- Marks a finished servo as tested, and shows if its lower case seam has been opened since.
- Goes on the end wall away from the lead; heights are from the servo's base.
- The wall is ABS, flat over 9.1 mm of its width, with the seam at 4.1 mm. The lower edge is rounded up to about 0.5 mm.
- The servo is 21.5 mm long and passes a 22.0 mm panel cut-out with the sticker on.
- Applied last, in any rotation; damp air.
- 500,000 a year.

A round sticker needs no turning to line it up, which suits a last step done by hand or by a simple applicator. At 9 mm across it just fits the flat of the wall. Centred 6 mm above the base, it reaches from 1.5 to 10.5 mm, so it crosses the seam and stays off the rounded lower edge. Opening the seam has to lift or crease it, but plain PET this thick can be peeled off whole and pressed back with little trace. So the film is tamper-evident "void" PET, at most 0.1 mm thick with its adhesive. It leaves a broken pattern when lifted, which pressing it back doesn't hide. For the same reason a misplaced sticker can't be moved, and a new one takes its place.

The film is 0.1 mm thick and takes a fifth of the 0.5 mm spare length in the cut-out. Self-adhesive PET holds in damp air, and die cutting gives the disc in one stroke.

CAD program (build123d, mm):

```python
"""Inspection sticker, lying flat: z = 0 is its glued face, on the servo's end wall, not the servo's base."""

from build123d import *

FILM = 0.1  # tamper-evident "void" PET, with its adhesive
STICKER_D = 9
FOOT = (Align.CENTER, Align.CENTER, Align.MIN)

with BuildPart() as sticker:
    Cylinder(STICKER_D / 2, FILM, align=FOOT)

result = sticker.part
```
